This column raises the arm unit of a therapy cycle by 130 mm along a slope of 57° to the floor. Distances run down the slope from the sleeve's mouth, column lowered.

- It slides in a plastic liner with a flat-oval bore of 60.7 × 30.7 mm.
- On top it carries a level plate, 93.5 mm above the mouth vertically.
- A height knob's 6 mm pin enters the narrow front at 93 mm. It must lock in 26 mm steps.
- An M6 screw through the right flat side, at 158 mm and 7 mm behind centre, limits travel both ways.
- A gas spring inside works between 215 and 365 mm. Its lower eye is fixed at 398 mm, 7 mm in front of centre; its upper eye takes a 6 mm cross pin.
- A slider 15 mm high hangs below the foot, held by a 3 mm cross pin 10 mm above it and 5.5 mm behind centre. Nothing may pass 388 mm.
- A 7 mm cable runs inside.
- Bending at the mouth: 170 N m.
- Visible, often wiped; 500 yearly.

The liner's bore calls for a flat oval of 60 × 30 mm, which also keeps the head from twisting. I saw it from S235 tube with a 2 mm wall, cut the top level for the plate that is welded on, and chrome it for sliding and wiping.

The foot lies at 370 mm, so the slider ends at 385 mm, 3 mm clear. The spring's upper pin is at 171 mm: its eyes are then 227 mm apart when lowered and 357 mm when raised, inside its range.

Six 6.8 mm holes in the front, 26 mm apart, take the knob's pin. A slot 136 mm long and 6.6 mm wide gives the M6 screw its 130 mm of travel, and its ends are the stops. It is cut through one wall only.

The weak section is at a height hole on the narrow front. There 170 N m over about 3,260 mm³ gives 52 MPa.

The model, in CadQuery:

```python
"""Inner column."""

import math
import cadquery as cq


def sin(angle):
    return math.sin(math.radians(angle))


def cos(angle):
    return math.cos(math.radians(angle))


COLUMN_ANGLE = 57
MOUTH = (-28, 681)
COLUMN_W, COLUMN_H, COLUMN_WALL, COLUMN_FOOT, COLUMN_TRAVEL = 60, 30, 2, -370, 130
HEIGHT_KNOB_AT = -93
COLUMN_STOP = (-7, -158)
SPRING_HEAD = (7, -171)
SPRING_PIN_HOLE = 5.98
HEIGHT_HOLE_D, HEIGHT_HOLES = 6.8, [HEIGHT_KNOB_AT - k * COLUMN_TRAVEL / 5 for k in range(6)]  # for the knob's pin
SLIDER_SPIGOT = 20
SLIDER_PIN = (-5.5, COLUMN_FOOT + SLIDER_SPIGOT / 2)
SLIDER_PIN_HOLE = 2.98
TOP_PLATE_Z = 774.5

COLUMN_TOP = (TOP_PLATE_Z - MOUTH[1]) / sin(COLUMN_ANGLE)
COLUMN_SLOT = (COLUMN_STOP[1] - COLUMN_TRAVEL / 2, COLUMN_TRAVEL + 6, 6.6)  # middle, length, width; its ends stop the column

column = (
    cq.Workplane("XY", origin=(0, 0, COLUMN_FOOT))
    .slot2D(COLUMN_W, COLUMN_H)
    .slot2D(COLUMN_W - 2 * COLUMN_WALL, COLUMN_H - 2 * COLUMN_WALL)
    .extrude(COLUMN_TOP - COLUMN_FOOT + COLUMN_W)
)

rise = COLUMN_W * cos(COLUMN_ANGLE) / sin(COLUMN_ANGLE)
above_top = (
    cq.Workplane("XZ")
    .polyline([
        (-COLUMN_W, COLUMN_TOP - rise),
        (COLUMN_W, COLUMN_TOP + rise),
        (COLUMN_W, COLUMN_TOP + 2 * COLUMN_W),
        (-COLUMN_W, COLUMN_TOP + 2 * COLUMN_W),
    ])
    .close()
    .extrude(COLUMN_H, both=True)
)
column = column.cut(above_top)

# the slot is in the +y wall only
slot = (
    cq.Workplane("XZ")
    .center(COLUMN_STOP[0], COLUMN_SLOT[0])
    .slot2D(COLUMN_SLOT[1], COLUMN_SLOT[2], 90)
    .extrude(-COLUMN_H)
)
column = column.cut(slot)

for (x, z), d in ((SPRING_HEAD, SPRING_PIN_HOLE), (SLIDER_PIN, SLIDER_PIN_HOLE)):
    column = column.cut(cq.Workplane("XZ").center(x, z).circle(d / 2).extrude(COLUMN_H, both=True))

height_holes = (
    cq.Workplane("YZ")
    .pushPoints([(0, z) for z in HEIGHT_HOLES])
    .circle(HEIGHT_HOLE_D / 2)
    .extrude(COLUMN_W)
)
column = column.cut(height_holes)

result = column
```
